Please design the rear mounting rail of a truck winch. It ties the winch's two housings together and gives the truck builder something to fix to. We need 400 a year, one for each winch.

Measure heights from the drum axis and lengths from the first screw. Each housing has a flat upright pad about 100 mm long, reaching from 24 below the axis to at least 46 above it. M16 screws enter the pads 12 above the axis, at 0, 63.5, 508 and 571.5 mm. Their washers are 27.4 across.

The rope pushes a housing against the rail with up to 81 kN, horizontally, and tips the winch with 21.5 kN up or down on the rail. The builder fixes a level flange beside each housing, drilling it himself. He wants it at least 65 wide, pointing away from the winch, its top no more than 60 above the axis. He also needs 130 mm of rail before the first screw and 90 after the last. It lives in road salt and mud.

An upright face and a level flange make an angle, so I saw it from stock 76.2 × 76.2 × 12.7 mm section in S355, drill it and paint it. It is 820 long, with 145 mm before the first screw and 103 after the last.

The level leg is at the top, from 38.1 to 50.8 above the axis. A pad reaching to 46 therefore bears partly on the end of that leg, and the push goes straight into it: 81 kN on roughly 100 × 7 mm is about 116 MPa. The upright reaches 25.4 below the axis and so covers the pads' lower edge.

Four 17.5 mm holes take the M16 screws, 38.8 below the top. A washer there clears the level leg by 12 mm. The tipping load puts 21,500 / (2 × 157) = 68 MPa of shear on two screws. The level leg stays undrilled.

CAD program (OpenSCAD, mm):

```openscad
/*
Rear angle, drawn lying on the back of its upright leg.

X runs along the rail from the drum's middle, with the first screw at -287.75.
Y runs down from the rail's top, which is 50.8 above the drum axis; Z runs out from the pads.
*/

$fn = 96;

CLEAR_16 = 17.5;
WORM_X = 264;
ANGLE_LEG = 76.2;
ANGLE_T = 12.7;
ANGLE_ENDS = [-433, 387];
ANGLE_TOP = 50.8;
FRAME_Z = 12;
FRAME_PAIR = 63.5;
CASE_PAD_X = -12;
BELL_PAD_X = 4;
BELL_X = -260;
FRAME_XS = [
    for (mid = [BELL_X + BELL_PAD_X, WORM_X + CASE_PAD_X], s = [-1, 1])
        mid + s * FRAME_PAIR / 2
];
side = 1;
eps = 0.01;

module angle() {
    difference() {
        translate([ANGLE_ENDS[0], 0, 0])
            rotate([90, 0, 90])
                linear_extrude(height = ANGLE_ENDS[1] - ANGLE_ENDS[0])
                    polygon([
                        [0, 0],
                        [ANGLE_LEG, 0],
                        [ANGLE_LEG, ANGLE_T],
                        [ANGLE_T, ANGLE_T],
                        [ANGLE_T, ANGLE_LEG],
                        [0, ANGLE_LEG],
                    ]);

        for (x = FRAME_XS)
            translate([x, ANGLE_TOP - FRAME_Z, -eps])
                cylinder(d = CLEAR_16, h = ANGLE_T + 2 * eps);
    }
}

mirror([side < 0 ? 1 : 0, 0, 0])
    angle();
```
